A small tracked robot hangs its motor and wheels on one upright plate a side. The same plate serves left and right, turned by 180 degrees about the vertical. Positions are (along, up) in mm from the middle axle.

- Gearmotor on the inner face: 8 mm bush at (-65, 0), standing out 2.5 mm; M3 threads at (-47.5, 0) and (-65.5, ±10.4).
- M4 wheel axles at (0, 0) and (65, 0), clamped between 12 mm washers. The second must shift 2 mm each way to tension the track.
- Two cross beams, each on M3 screws at (±30, 0) and (±30, -10).
- Users add parts with M3 screws at 15 mm pitch.
- Worst load: 28 N upward on either wheel, 36 mm outboard of the inner face, with 8 N sideways at the floor, 30 mm below the axle.
- Room: 90 mm each way along, 18 mm up and down.
- Indoor use; light weight matters.
- 10,000 a year.

The plate is flat and full of holes, so I stamp it from 5052-H32 aluminium. It has 27 openings, and at 10,000 a year a progressive die pierces, countersinks and blanks them in one run.

It measures 150 x 30 mm with 5 mm corners. Thickness is 2 mm because the three motor screws sit in 6.3 mm countersinks, 1.45 mm deep. A wheel load of 28 N at 35 mm from mid-thickness, with 8 N sideways 30 mm below, twists the plate by 0.98 + 0.24 = 1.22 N m. Across a column of three holes, 19.8 mm of metal remains, so the shear stress is 3 x 1,220 / (19.8 x 2²) = 46 MPa, which is low for this alloy.

The bush hole is 8.2 mm. The end axle gets a slot 4.3 mm wide with 4 mm between centres, and the 12 mm washers bear on the metal along both its sides.

User holes of 3.4 mm stand in seven columns at 15 mm and three rows at 10 mm; the beams use four of them. The hole at (-45, 0) is left out, as it would break into a motor screw's seat. Four more are blocked from behind: (±30, 10) by the beams' bends and (-45, ±10) by the 33 mm gearbox. Eleven stay open to users. Two more holes stand above and below the slot.

The part in CadQuery (millimetres):

```python
"""Side plate, drawn flat: X runs along and Y up from the middle axle; the inner face is at Z = 0, the countersinks are in the outer one."""

import math
import cadquery as cq

SHEET = 2
PLATE_L, PLATE_H, PLATE_CORNER = 150, 30, 5
GRID_PITCH, GRID_ROW, GRID_COLUMNS = 15, 10, 7
M3_HOLE, M4_HOLE = 3.4, 4.3
IDLER_Y = 65
IDLER_SET = 2  # each way, in a slot under the washers: takes up half a link of the track's length
SPARE_SPACING = 17  # the two face screws of a 25 mm gearmotor
MOTOR_Y = -59.5
SHAFT_OFFSET = 5.5
BUSH_HOLE = 8.2
MOTOR_PCD = 24
COUNTERSINK_D = 6.3
SPROCKET_Y = MOTOR_Y - SHAFT_OFFSET
MOTOR_SCREWS = [(SHAFT_OFFSET + MOTOR_PCD / 2 * math.cos(math.radians(a)), MOTOR_PCD / 2 * math.sin(math.radians(a))) for a in (0, 120, 240)]


def plate_holes():
    """(y, z, diameter): y along and z up from the middle axle, drawn on X and Y."""
    columns = [(k - GRID_COLUMNS // 2) * GRID_PITCH for k in range(GRID_COLUMNS)]
    taken = [(0, 0), (columns[0], 0)]
    return [*[(y, z, M3_HOLE) for y in columns for z in (-GRID_ROW, 0, GRID_ROW) if (y, z) not in taken],
            (0, 0, M4_HOLE),
            *[(IDLER_Y, side * SPARE_SPACING / 2, M3_HOLE) for side in (-1, 1)],
            (SPROCKET_Y, 0, BUSH_HOLE)]


MOTOR_HOLES = [(SPROCKET_Y + y, z) for y, z in MOTOR_SCREWS]

plate = (
    cq.Workplane("XY")
    .rect(PLATE_L, PLATE_H)
    .extrude(SHEET)
    .edges("|Z")
    .fillet(PLATE_CORNER)
    .faces(">Z")
    .workplane(origin=(0, 0, SHEET))
    .tag("outer")
)
for diameter in (M3_HOLE, M4_HOLE, BUSH_HOLE):
    plate = (
        plate.workplaneFromTagged("outer")
        .pushPoints([(y, z) for y, z, d in plate_holes() if d == diameter])
        .hole(diameter)
    )

result = (
    plate.workplaneFromTagged("outer")
    .pushPoints([(IDLER_Y, 0)])
    .slot2D(2 * IDLER_SET + M4_HOLE, M4_HOLE)
    .cutThruAll()
    .workplaneFromTagged("outer")
    .pushPoints(MOTOR_HOLES)
    .cskHole(M3_HOLE, COUNTERSINK_D, 90)
)
```
